Solder spatter must be kept off a horizontal pair of rails and a belt by this cover, which stays still while a carriage travels behind and around it. It fixes to the front faces of two columns, taken as datum with the middle of the span: their inner faces are at x ±235, their outer ones at ±260, and their M3 threads at x ±251.5, z ±19. The carriage's arms come forward above and below it, their inner faces at z ±30.5; the plate that they carry passes 13 mm ahead of the columns' faces, and its rear plate 21 mm behind them. A careless push of 10 N at mid-span should move the cover less than 1 mm. We build 300 machines a year, each with one.

The cover lies on the columns' faces, between the carriage's arms, and bears no more than a stray push, so thin sheet will do. Steel of 1.5 mm leaves 11.5 mm to the passing plate.

Flat, such a strip would be too soft: 10 N in the middle of 470 mm would bend it by more than 6 mm. I bend both long edges back to make flanges 9.5 mm deep. That raises the second moment from about 17 to 570 mm⁴, and the same push moves it about 0.2 mm. The flanges also close the way for spatter at the edges.

Over the flanges it is 59 mm high, which leaves 1 mm to the arms above and below. The flanges stop 1 mm short of each column, and only the flat web runs on over the columns' faces, where four M3 screws hold it.

S235 is laser-cut, bent twice and powder-coated. No tool has to be made for 300 a year.

The model, in OpenSCAD:

```openscad
// X cover strip. y = 0 is its front face and y runs to the rear; the columns' faces, the datum, lie at y = 1.5.

$fn = 96;
eps = 0.01;

CLEARANCE = 3.4; // M3
SHEET = 1.5;

BASE_W = 520;
OUTER = BASE_W / 2;
COLUMN_W = 25;
SPAN = OUTER - COLUMN_W;
X_STRIP_Z = 29.5;
X_STRIP_FLANGE = 9.5;
X_STRIP_SCREWS = [for (x = [-251.5, 251.5], z = [-19, 19]) [x, z]];


module rectangle(w, h, radius) {
    offset(r = radius)
        square([w - 2 * radius, h - 2 * radius], center = true);
}

// The section of a sheet bent into a channel, with bends of inner radius t.
module bent(flange, z, t) {
    module core() {
        translate([2 * t, -z + 2 * t])
            square([flange, 2 * z - 4 * t]);
    }

    intersection() {
        difference() {
            offset(r = 2 * t) core();
            offset(r = t) core();
        }
        translate([-1, -z - 1])
            square([flange + 1, 2 * z + 2]);
    }
}

module strip() {
    difference() {
        union() {
            rotate([90, 0, 90])
                linear_extrude(height = 2 * (SPAN - 1), center = true)
                    bent(X_STRIP_FLANGE, X_STRIP_Z, SHEET);

            translate([0, SHEET, 0])
                rotate([90, 0, 0])
                    linear_extrude(height = SHEET)
                        rectangle(2 * (OUTER - 1), 2 * (X_STRIP_Z - 2 * SHEET - 1), 2);
        }

        for (p = X_STRIP_SCREWS)
            translate([p[0], -eps, p[1]])
                rotate([-90, 0, 0])
                    cylinder(d = CLEARANCE, h = SHEET + 2 * eps);
    }
}

strip();
```
